This is the rear length of a drone's port boom. It holds a motor, two fins and one side of the stabiliser, and its end touches the ground first in a landing.

Datum: centre of the front joint, in the boom's mid-plane; mm aft / up.
- Front joint: a tapered spigot, 33.6 x 15.6 narrowing to 29.4 x 14.4 over 15, rises aft at about 22°. The boom there is 38 x 20.
- Motor plate on a 1.5 shim: plate face centred at 65 / 14, facing aft and 52° downward, with two M3 screws 22 each side of its centre. Thrust: 30 N into the boom. Three motor wires come through the boom. Each has a bullet connector, 5 across and 20 long, which lies in the boom ahead of the motor and goes in and out through the seat.
- Fins, 1.5 thick, lie in the mid-plane. M3 holes at 124 / 126 and 52 / 69, and at 271 / 79 and 200 / 99.
- Stabiliser: two M3 screws from above, seats at 191 / 146 and 243 / 143. They lie inside it, behind 9 mm holes in its lower skin. Its leading edge is at 141 / 155, and it sits 3° nose-up; its section is 163 long and 10% thick, with 3% camber downward.
- Touchdown: 20 N at 310 / 69, along the thrust line.
- 70 a year, outdoors.

Five interfaces at different angles sit on one curved tube. Printed in PA12, they all come in a single hollow piece without a tool.

The front end is a tapered socket for the spigot, with a wall of 2.1 mm at the mouth, bonded. From there the boom climbs to the stabiliser and curves down to its end. The flanks are 1.5 mm thick and the back and belly 1.6 to 1.8. Touchdown bends it with at most about 4 N m where it is slim, which gives roughly 7 MPa. The last 36 mm are solid, because they scrape the ground.

Above the motor the boom's belly swells into a seat of 55 x 29 mm, with two heat-set M3 inserts and a well between them for the wires and their connectors. Lugs 3 mm thick stand beside the mid-plane, so that each fin lies in it. A saddle rises to the stabiliser and ends in two 8.5 mm bosses with inserts, which take the screws.

The part in build123d (millimetres):

```python
"""Boom tail port. x is forward, y to port and z up; the datum, at the boom's rear seam, lies at (-250, 0, 157)."""

import math
from bisect import bisect
from functools import cache
from itertools import accumulate, pairwise
from build123d import *

PORT, STARBOARD = 1, -1
UPPER, LOWER = 1, -1
BOND = 0.18                    # gap between the saddle and the stabiliser's underside
CLEAR = {2.2: 2.6, 3: 3.4, 4: 4.5}        # clearance holes
INSERT_HOLE = {3: 4, 4: 5.6}
INSERT_DEPTH = 8
BOSS_D = 7.5
INCIDENCE = 3
TRAIL = 0.6                    # half of a trailing edge's thickness
BOOM_ROWS = [(215, 12, 10, 10, 2, 1.8), (204, 44, 10, 10, 2, 1.8), (176, 76, 11, 10, 2.1, 2), (135, 107, 14, 10, 2.2, 2.6),
             (80, 137, 18.5, 10, 2.4, 3), (25, 155, 21, 10, 2.6, 3.5), (-55, 160, 23, 10, 2.7, 3.3), (-130, 150, 23, 10, 2.7, 2.4),
             (-195, 145, 22, 10, 2.6, 1.8), (-250, 157, 19, 10, 2.4, 1.8), (-315, 202, 13, 10, 2.2, 1.8), (-372, 253, 10.5, 9.5, 2.1, 1.8),
             (-430, 276, 11, 9, 2.1, 1.6), (-490, 268, 11, 9, 2.1, 1.6), (-535, 248.5, 10.5, 8.5, 2, 1.6), (-559.5, 226, 8.5, 8, 2, 1.6)]
REAR_SEAM = 9
BOOM_WALL, TAIL_DOME = 1.5, 6  # wall of its flanks
TAIL_SKID = 36                 # solid length of the tail's end, which touches first in a vertical landing
BOOM_SPIGOT = 15
SPIGOT_TAPER = (0.14, 0.04)
SOCKET_WALL = 2.1
TILT = 52                      # thrust line above the floor
FRONT_SEAT, REAR_SEAT = (147, 123.5), (-315, 171)
SEAT_SIZE, SHIM_T = (55, 29), 1.5                                 # the shim keeps the motor's heat from the nylon
SEAT_ROWS = [(4.5, 55, 28), (7.5, 58, 25), (11, 64, 20), (15, 72, 12)]   # depth, length and width of the seat as it flows into the boom
WELL_ROWS = [(1, 12, 13), (-4, 12, 12.2), (-16, 12, 5.5)]         # height, half length, half width; it passes a motor wire's connector
EARS = 22
STAB = Pos(-391, 0, 312) * Rot(0, -INCIDENCE, 0)
STAB_CHORD = 163
STAB_FOIL = (0.1, -0.03)
STAB_SCREWS = (-50, -102)
STAB_BOSS_D, STAB_BOSS_Z = 8.5, (-6.5, 3.3)
MOUNT_W = 13
SADDLE_X, SADDLE_ROWS = -76, [(-33, 100, 11), (-21, 83, 13), (-7, 80, 13)]   # height, length, width
FIN_T = 1.5
LUG_T = 3
LUG_R = 4.5
LUG_ROOT_R = 9
UPPER_LUGS, LOWER_LUGS = [(-374, 283), (-302, 226)], [(-521, 236), (-450, 256)]


def curve(rows, knots):
    """A natural cubic spline through every column of the rows, as a function of the knot value."""
    h = [b - a for a, b in pairwise(knots)]

    def bends(v):
        m = [0.0] * len(v)
        for _ in range(40):
            for i in range(1, len(v) - 1):
                kink = (v[i + 1] - v[i]) / h[i] - (v[i] - v[i - 1]) / h[i - 1]
                m[i] = (6 * kink - h[i - 1] * m[i - 1] - h[i] * m[i + 1]) / (2 * (h[i - 1] + h[i]))
        return m

    columns = [(v, bends(v)) for v in zip(*rows)]

    def at(s):
        i = min(max(bisect(knots, s) - 1, 0), len(h) - 1)
        b = (s - knots[i]) / h[i]
        a = 1 - b
        return [a * v[i] + b * v[i + 1] + ((a ** 3 - a) * m[i] + (b ** 3 - b) * m[i + 1]) * h[i] ** 2 / 6 for v, m in columns]

    return at


def steps(start, end, count):
    return [start + (end - start) * k / count for k in range(count + 1)]


def spline(points, **ends):
    return Edge.make_spline([Vector(p) for p in points], parameters=list(range(len(points) + bool(ends.get("periodic")))), **ends)


def closed(first, *corners):
    """A wire from one edge, closed by straight lines through the corners."""
    return Wire([first, *(Edge.make_line(a, b) for a, b in pairwise([first @ 1, *corners, first @ 0]))])


def oval(angle, a, b, full):
    """A point of an oval with half axes a and b: fullness 2 is an ellipse, 3 nearly a rounded box."""
    c, s = math.cos(angle), math.sin(angle)
    r = (abs(c) ** full + abs(s) ** full) ** (-1 / full)
    return a * r * c, b * r * s


def hoop(plane, a, b, full=2.0):
    return Wire([spline([plane.from_local_coords(oval(t, a, b, full)) for t in steps(0, math.tau, 20)[:-1]], periodic=True)])


def pear(big, big_r, small, small_r):
    """A face round two circles."""
    lean = math.atan2(big[1] - small[1], big[0] - small[0])
    open_by = math.acos((small_r - big_r) / math.dist(big, small))
    a, b = ([Vector(x + r * math.cos(lean + t), z + r * math.sin(lean + t)) for t in turns]
            for (x, z), r, turns in ((big, big_r, (-open_by, 0, open_by)), (small, small_r, (open_by, math.pi, -open_by))))
    return Face(Wire([Edge.make_three_point_arc(*a), Edge.make_line(a[2], b[0]), Edge.make_three_point_arc(*b), Edge.make_line(b[2], a[0])]))


def across(y, frame=Location()):
    """The sketch plane across the span at y: u is x and v is z; it looks to starboard."""
    return Plane(frame * Plane.XZ.offset(-y).location)


def post(x, y, d, z0, z1, frame=Location()):
    return frame * Solid.make_cylinder(d / 2, z1 - z0, Plane((x, y, z0)))


def handed(shape, side):
    return shape if side == PORT else shape.mirror(Plane.XZ)


def foil_point(foil, u, face, inset=0.0):
    """(x, z) on the upper or lower face of a four-digit section at the part u of its chord, inset along the normal."""
    lead, chord, thick, camber = foil

    def on(v):
        half = 5 * thick * (0.2969 * v ** 0.5 - 0.126 * v - 0.3516 * v ** 2 + 0.2843 * v ** 3 - 0.1036 * v ** 4)
        mean = camber * (1 - ((v - 0.4) / (0.4 if v < 0.4 else 0.6)) ** 2)
        return lead - v * chord, chord * (mean + face * half) + face * TRAIL * v

    (x, z), (x1, z1) = on(u), on(u + 1e-9)
    run = math.hypot(x1 - x, z1 - z)
    return x - inset * face * (z1 - z) / run, z + inset * face * (x1 - x) / run


def foil_face(foil, y, face, inset=0.0, end=1.0):
    return [Vector(x, y, z) for x, z in (foil_point(foil, end * (1 - math.cos(t)), face, inset) for t in steps(0, math.pi / 2, 14))]


def last_u(holds):
    """The last part of the chord at which a condition holds."""
    u, step = 0.5, 0.25
    for _ in range(16):
        u, step = u + step * holds(u + step), step / 2
    return u


def foil_wire(foil, y, inset=0.0, tail=1.2):
    """The whole section; an inset one ends where it is as thin as tail."""
    end = last_u(lambda u: foil_point(foil, u, UPPER, inset)[1] - foil_point(foil, u, LOWER, inset)[1] > tail) if inset else 1.0
    return closed(spline(foil_face(foil, y, UPPER, inset, end)[::-1] + foil_face(foil, y, LOWER, inset, end)[1:]))


def stab_foil(_y=0):
    return (0, STAB_CHORD, *STAB_FOIL)


def foil_loft(foil_at, y0, y1, inset=0.0, tail=1.2):
    return Solid.make_loft([foil_wire(foil_at(y), y, inset, tail) for y in (y0, y1)], ruled=True)


class Spine:
    """A tube along a curve in the boom's middle plane, from rows of x, z, half depth, half width, fullness and wall."""

    def __init__(self, rows):
        self.knots = [0, *accumulate(math.dist(a[:2], b[:2]) for a, b in pairwise(rows))]
        self.at, self.length = curve(rows, self.knots), self.knots[-1]

    def plane(self, s):
        """Across the tube at s: z runs along it, x to its back, y to port."""
        (x, z, *_), (x1, z1, *_) = self.at(s), self.at(s + 0.01)
        return Plane((x, 0, z), x_dir=(z1 - z, 0, x - x1), z_dir=(x1 - x, 0, z1 - z))

    def section(self, s, shrink=1.0):
        _, _, deep, wide, full, _ = self.at(s)
        return hoop(self.plane(s), deep * shrink, wide * shrink, full)

    def lining(self, s, more=0.0):
        _, _, deep, wide, full, wall = self.at(s)
        return hoop(self.plane(s), deep - wall - more, wide - BOOM_WALL - more, full)

    def tube(self, s0, s1):
        return Solid.make_loft([self.section(s) for s in steps(s0, s1, round((s1 - s0) / 18))])

    def hollow(self, s0, s1):
        return Solid.make_loft([self.lining(s) for s in steps(s0, s1, round((s1 - s0) / 18))])

    def cone(self, s, rows, more=0.0):
        """A straight, tapered joint at the seam s. Rows: how far behind it, and how far inside the seam's back and flank."""
        _, _, deep, wide, full, _ = self.at(s)
        return Solid.make_loft([hoop(self.plane(s).offset(t), deep - back - more, wide - flank - more, full) for t, back, flank in rows], ruled=True)

    def nearest(self, place):
        return min(steps(0, self.length, 900), key=lambda s: math.dist(self.at(s)[:2], place))


BOOM = Spine(BOOM_ROWS)
REAR_S = BOOM.knots[REAR_SEAM]
THRUST = Vector(math.cos(math.radians(TILT)), 0, math.sin(math.radians(TILT)))
AHEAD = Vector(THRUST.Z, 0, -THRUST.X)   # in the rotor discs, forward and down


def tail_spigot(start, end):
    """Rows of the rear seam's joint."""
    return [(t, SOCKET_WALL + SPIGOT_TAPER[0] * t, SOCKET_WALL + SPIGOT_TAPER[1] * t) for t in (start, end)]


def seat_plane(front):
    """The face of a motor's plate that lies against the seat's shim; z points to the motor."""
    x, z = FRONT_SEAT if front else REAR_SEAT
    return Plane((x, 0, z), x_dir=AHEAD, z_dir=THRUST if front else -THRUST)


def seat_hoop(plane, long, wide):
    return hoop(plane, long / 2, wide / 2, 2.1)


def seat_body(seat):
    """The boat-shaped pad that swells out of the boom towards a motor."""
    return Solid.make_loft([seat_hoop(seat.offset(-depth), *size) for depth, *size in [(SHIM_T, *SEAT_SIZE), *SEAT_ROWS]])


def seat_bosses(seat):
    return [post(x, 0, BOSS_D, -INSERT_DEPTH - 1.5, -1, seat.offset(-SHIM_T).location) for x in (-EARS, EARS)]


def seat_holes(seat):
    """The well for the motor's leads, and the holes for two M3 inserts."""
    well = Solid.make_loft([hoop(seat.offset(z), a, b, 3) for z, a, b in WELL_ROWS], ruled=True)
    return [well, *(post(x, 0, INSERT_HOLE[3], -INSERT_DEPTH - SHIM_T, 1, seat.location) for x in (-EARS, EARS))]


@cache
def make_boom_tail(side=PORT):
    """Rear motor seat, fin lugs and the stabiliser's saddle."""
    if side == STARBOARD:
        return handed(make_boom_tail(), side)
    seat, dome = seat_plane(False), BOOM.length - TAIL_DOME
    spots = [(s, 1) for s in (*steps(REAR_S, dome - 16, 18), dome - 6)] + [(dome + TAIL_DOME * math.sin(t), math.cos(t)) for t in steps(0, 1.4, 4)]
    saddle = Solid.make_loft([hoop(Plane(STAB * Pos(SADDLE_X, 0, z)), a / 2, b / 2, 3.5) for z, a, b in SADDLE_ROWS])
    with BuildPart() as boom:
        add(Solid.make_loft([BOOM.section(s, shrink=f) for s, f in spots]))
        add(seat_body(seat))
        add(saddle.cut(STAB * Pos(0, 0, -BOND) * foil_loft(stab_foil, -MOUNT_W, MOUNT_W)))
        add([post(x, 0, STAB_BOSS_D, SADDLE_ROWS[1][0] + 1, STAB_BOSS_Z[0], STAB) for x in STAB_SCREWS])
        with BuildSketch(across(FIN_T / 2)):
            for lug in UPPER_LUGS + LOWER_LUGS:
                x, z, *_ = BOOM.at(BOOM.nearest(lug))
                add(pear((x, z), LUG_ROOT_R, lug, LUG_R))
            with Locations(*UPPER_LUGS, *LOWER_LUGS):
                Circle(CLEAR[3] / 2, mode=Mode.SUBTRACT)
        extrude(amount=-LUG_T)
        add(BOOM.hollow(REAR_S + BOOM_SPIGOT + 3, BOOM.length - TAIL_SKID), mode=Mode.SUBTRACT)
        add(BOOM.cone(REAR_S, tail_spigot(-1, BOOM_SPIGOT + 5)), mode=Mode.SUBTRACT)
        add(seat_bosses(seat))
        add(seat_holes(seat), mode=Mode.SUBTRACT)
        add([post(x, 0, INSERT_HOLE[3], STAB_BOSS_Z[0] - INSERT_DEPTH, 0, STAB) for x in STAB_SCREWS], mode=Mode.SUBTRACT)
    return boom.part


result = make_boom_tail(PORT)
```
